- Holds the motor and two-stage gear train that turn a robot vacuum cleaner's main brush.
- Datum: the brush's axis, on the end face of the brush housing; z away from the housing, x toward the motor.
- Housing: a 13.9 mm hole on the axis; holes for 2.2 mm screws at x 14, y ±22.1.
- Output shaft: in a bronze bush, 10 mm outside, 6 mm long, from z −3.6 to 2.4. Its gear is 20.6 mm across, z 2.6 to 7.9.
- Middle gear: on a knurled 2 mm pin at x 14, from z 2.8. Its wheel is 34.6 mm across, z 8.3 to 12.3.
- Motor: at x 35, on the housing's side of z 0; front boss 10 mm, 2 mm high; M2.5 threads at y ±8.
- A lid closes the far side and steadies the pin's other end.
- Load: 0.155 N·m in a jam.
- Dusty; 100,000 a year.

The axes and gear sizes draw the outline: a tub shaped like a belt round three circles, of 12.4, 19.6 and 15.2 mm radius. Its walls taper from 1.7 mm at the floor to 1.3 mm at the rim, and it clears the large wheel by about 0.7 mm. It is 12.7 mm high, just over the gears. ABS is enough, since a jam puts only 155 / 44.2 = 3.5 N on the screws at the ears.

The floor is 1.8 mm, and pads raise it to 2.4 mm only where the motor's screws and the bush need it. A spigot of 13.7 mm reaches into the housing's hole. It centres the case on the brush and surrounds the bush over its length, gripping it on the last 2.8 mm.

The pin is pressed into a blind hole 1.8 mm deep, which holds it until the lid takes the other end. The ears stand the full height of the case, so long screws clamp lid, case and housing together. One more screw boss beyond the motor holds the lid's far end. All of it draws along z, without slides.

The part in build123d (millimetres):

```python
"""Brush gear case."""

import math
from build123d import *

WALL = 2.4
THIN = 1.8
DRAFT = 1
LEAST_DRAFT = 0.6
SMALL_PILOT, SMALL_CLEAR, SMALL_BOSS = 1.75, 2.6, 5  # for thread-forming screws of 2.2
MODULE = 0.7
PINION_T = 12
BRUSH_T = 28
BRUSH_WHEEL_T = 48
PIN_D = 2
PIN_FLOOR = 0.8
KNURL_BITE = 0.08
MOTOR_SCREW = 8
BRUSH_STAGE, BRUSH_FIRST_STAGE = MODULE * (PINION_T + BRUSH_T) / 2, MODULE * (PINION_T + BRUSH_WHEEL_T) / 2
BRUSH_CASE_H = 12.7
BRUSH_EAR = 22.1
BRUSH_SPIGOT = 13.7


def tan(degrees):
    return math.tan(math.radians(degrees))


def polar(r, degrees):
    return r * math.cos(math.radians(degrees)), r * math.sin(math.radians(degrees))


def drafted(sketch, z0, z1, draft=DRAFT):
    """A sketch drawn from z0 to z1, narrowing on the way."""
    body = Solid.extrude(Pos(0, 0, z0) * sketch.face(), (0, 0, z1 - z0))
    return body.draft(body.faces().sort_by(Axis.Z)[1:-1], Plane((0, 0, z0), z_dir=(0, 0, z1 - z0)), draft) if draft else body


def prism(points, z0, z1, r=0, draft=DRAFT):
    with BuildSketch() as plan:
        Polygon(*points, align=None)
        if r:
            fillet(plan.vertices(), r)
    return drafted(plan.sketch, z0, z1, draft)


def pad(x0, x1, y0, y1, z0, z1, r=0, draft=DRAFT):
    return prism([(x0, y0), (x1, y0), (x1, y1), (x0, y1)], z0, z1, r, draft)


def centred(x, y, size, z0, z1, r=0, draft=0):
    return pad(x - size[0] / 2, x + size[0] / 2, y - size[1] / 2, y + size[1] / 2, z0, z1, r, draft)


def post(x, y, d, z0, z1, draft=DRAFT):
    """A round boss or core, d across at z0."""
    base, high = Plane((x, y, z0), z_dir=(0, 0, z1 - z0)), abs(z1 - z0)
    return Solid.make_cone(d / 2, d / 2 - high * tan(draft), high, base) if draft else Solid.make_cylinder(d / 2, high, base)


def bore(x, y, d, z0, z1):
    return post(x, y, d, z0, z1, 0)


def round_floor(body, r):
    """With the rim of its lowest face rounded."""
    return body.fillet(r, body.faces().sort_by(Axis.Z)[0].edges())


def turned(points):
    """A revolve about z of (radius, z) corners."""
    with BuildPart() as body:
        with BuildSketch(Plane.XZ):
            Polygon(*points, align=None)
        revolve(axis=Axis.Z)
    return body.part


def seat(x, y, d, mouth, floor, lead=0.3, draft=0):
    """A bore with a lead-in at its mouth."""
    way = math.copysign(1, floor - mouth)
    return Pos(x, y) * turned([(0, mouth), (d / 2 + lead, mouth), (d / 2, mouth + way * lead), (d / 2 - abs(floor - mouth) * tan(draft), floor), (0, floor)])


def bush_seat(x, y, d, mouth, floor):
    """It grips with a short parallel land, 0.06 tight, behind a long lead-in."""
    land, r = floor + math.copysign(2.8, mouth - floor), d / 2 - 0.03
    return Pos(x, y) * turned([(0, mouth), (r + 0.2, mouth), (r, land), (r, floor), (0, floor)])


def pilot(x, y, d, mouth, floor):
    """The hole in which a screw forms its thread."""
    return seat(x, y, d, mouth, floor, draft=LEAST_DRAFT)


def belted(circles, grow=0):
    """The outline of a belt round circles (x, radius) that lie in a row."""
    rings = [(x, r + grow) for x, r in circles]
    leans = [math.degrees(math.acos((a[1] - b[1]) / (b[0] - a[0]))) for a, b in zip(rings, rings[1:])]
    on = lambda ring, degrees: Vector(ring[0], 0) + Vector(*polar(ring[1], degrees))
    with BuildSketch() as plan:
        with BuildLine():
            ThreePointArc(on(rings[0], leans[0]), on(rings[0], 180), on(rings[0], -leans[0]))
            ThreePointArc(on(rings[-1], leans[-1]), on(rings[-1], 0), on(rings[-1], -leans[-1]))
            for side in (-1, 1):
                for a, b, lean in zip(rings, rings[1:], leans):
                    Line(on(a, side * lean), on(b, side * lean))
                for ring, before, after in zip(rings[1:], leans, leans[1:]):
                    ThreePointArc(*(on(ring, side * a) for a in (before, (before + after) / 2, after)))
        make_face()
    return plan.sketch


CUT = Mode.SUBTRACT


def gear_tub(circles, wall, floor, high):
    """A gear case that parts at its floor; circles give the outside there."""
    with BuildPart() as tub:
        add(drafted(belted(circles), 0, high))
        add(round_floor(drafted(belted(circles, (high - floor) * tan(DRAFT) - wall), high, floor), wall / 2), mode=CUT)
    return tub.part


def motor_holes(x):
    """For a 385 motor: boss 10, two M2.5 on 16."""
    return [seat(x, 0, 10.1, 0, WALL), bore(x, MOTOR_SCREW, 2.8, -1, WALL), bore(x, -MOTOR_SCREW, 2.8, -1, WALL)]


BRUSH_MOTOR = BRUSH_STAGE + BRUSH_FIRST_STAGE
BRUSH_CASE, BRUSH_CASE_WALL = [(0, 12.4), (BRUSH_STAGE, 19.6), (BRUSH_MOTOR, 15.2)], 1.7
BRUSH_EARS, BRUSH_CASE_SCREW = [(BRUSH_STAGE, -BRUSH_EAR), (BRUSH_STAGE, BRUSH_EAR)], (BRUSH_MOTOR + 11.6, 0)

with BuildPart() as case:
    add(gear_tub(BRUSH_CASE, BRUSH_CASE_WALL, THIN, BRUSH_CASE_H))
    add([post(0, 0, BRUSH_SPIGOT, 1, WALL), centred(BRUSH_MOTOR, 0, (13, 23), 1, WALL, 6, DRAFT)])  # pads for the bush and the motor's screws
    for x, y in BRUSH_EARS:
        add(post(x, y, 6.2, 0, BRUSH_CASE_H))
    add([post(0, 0, BRUSH_SPIGOT, 1, -3.6), post(BRUSH_STAGE, 0, 5, 1, WALL + 0.2), post(*BRUSH_CASE_SCREW, SMALL_BOSS, 1, BRUSH_CASE_H)])
    add([*motor_holes(BRUSH_MOTOR), bush_seat(0, 0, 10, -3.6, WALL), seat(BRUSH_STAGE, 0, PIN_D - KNURL_BITE, WALL + 0.2, PIN_FLOOR, 0.2), pilot(*BRUSH_CASE_SCREW, SMALL_PILOT, BRUSH_CASE_H, WALL)], mode=CUT)
    add([post(x, y, SMALL_CLEAR + 0.2, BRUSH_CASE_H, 0, DRAFT) for x, y in BRUSH_EARS], mode=CUT)

result = case.part
```
